- Connects a ball nut to the push tube of a jack.
- Datum: this part's lower face, on the axis. It rests on a 30 mm guide ring, with the nut's flange beneath that.
- Ball nut: 50 mm body standing 48 mm above the datum. Six M8 screws rise through flange and ring on a 65 mm circle at 0, 45, 135, 180, 225 and 315°. They reach 13 mm past the datum.
- Push tube: M60 x 1.5 outside thread, 23 mm long with its relief, then 62.92 mm plain. Bore 51 mm.
- Surroundings: an 85 mm bore. A fixed strip, 12 mm wide, stands in it at 90° to within 34.5 mm of the axis.
- Load: 25 kN push and pull; it must not unscrew.
- 300 a year.

Push and pull take different ways through this piece. Pushing, the tube's end bears on an internal floor. Pulling, the load goes through the M60 thread and then the six screws, 25 / 6 = 4.2 kN each.

I turn it from C45, 80 mm outside and 50 mm long. The 50 mm bore passes the nut's body. The floor lies 22 mm up, so the M8 threads, 16 mm deep plus their drill point, stay beneath it. Above come a 4 mm thread relief, the thread up to 44 mm, and 6 mm of plain 63 mm bore. That bore centres the tube better than a thread does.

A slot 16 mm wide, cut to 33.5 mm from the axis, clears the fixed strip by 2 mm a side. A radial M4 hole takes a set screw that locks the tube.

The part in CadQuery (millimetres):

```python
"""Nut carrier."""

from math import cos, radians, sin
import cadquery as cq

BREAK = 0.5
PITCH = {4: 0.7, 6: 1, 8: 1.25}
RELIEF_W = 4
RELIEF_OVER = 0.5
NUT_D = 50
NUT_CIRCLE = 65
NUT_ANGLES = [0, 45, 135, 180, 225, 315]
SLOT_FLOOR = 33.5
CARRIER_D, CARRIER_L, CARRIER_FLOOR, REGISTER_Z, CARRIER_SLOT, CARRIER_TAP = 80, 50, 22, 44, 16, 16
ROD_D = 63
ROD_THREAD = 60
GRUB = 4
CARRIER_GRUB_Z = 34


def polar(r, angle):
    return r * cos(radians(angle)), r * sin(radians(angle))


NUT_HOLES = [polar(NUT_CIRCLE / 2, a) for a in NUT_ANGLES]


def tapped(d, depth):
    """Tapped holes up from the bottom face, each with its tap drill running on above the thread."""
    thread = cq.Workplane("XY").pushPoints(NUT_HOLES).circle(d / 2).extrude(depth)
    drill = (
        cq.Workplane("XY")
        .pushPoints(NUT_HOLES)
        .circle(round(d - PITCH[d], 1) / 2)
        .extrude(depth + 2 * PITCH[d])
    )
    return thread.union(drill)


# half section, as (radius, z)
profile = [
    (NUT_D / 2 + BREAK, 0),
    (CARRIER_D / 2 - BREAK, 0),
    (CARRIER_D / 2, BREAK),
    (CARRIER_D / 2, CARRIER_L - BREAK),
    (CARRIER_D / 2 - BREAK, CARRIER_L),
    (ROD_D / 2 + BREAK, CARRIER_L),
    (ROD_D / 2, CARRIER_L - BREAK),
    (ROD_D / 2, REGISTER_Z),  # centres the push tube
    (ROD_THREAD / 2 + BREAK, REGISTER_Z),
    (ROD_THREAD / 2, REGISTER_Z - BREAK),
    (ROD_THREAD / 2, CARRIER_FLOOR + RELIEF_W),
    ((ROD_THREAD + RELIEF_OVER) / 2, CARRIER_FLOOR + RELIEF_W),
    ((ROD_THREAD + RELIEF_OVER) / 2, CARRIER_FLOOR),
    (NUT_D / 2, CARRIER_FLOOR),
    (NUT_D / 2, BREAK),
]

slot = (
    cq.Workplane("XY")
    .box(CARRIER_SLOT, SLOT_FLOOR, CARRIER_L, centered=(True, False, False))
    .translate((0, SLOT_FLOOR, 0))
)

# from the axis out through the wall, towards -Y
grub = cq.Workplane("XZ", origin=(0, 0, CARRIER_GRUB_Z)).circle(GRUB / 2).extrude(CARRIER_D)

carrier = (
    cq.Workplane("XZ")
    .polyline(profile)
    .close()
    .revolve(360, (0, 0, 0), (0, 1, 0))
    .cut(slot)
    .cut(tapped(8, CARRIER_TAP))
    .cut(grub)
)

result = carrier
```
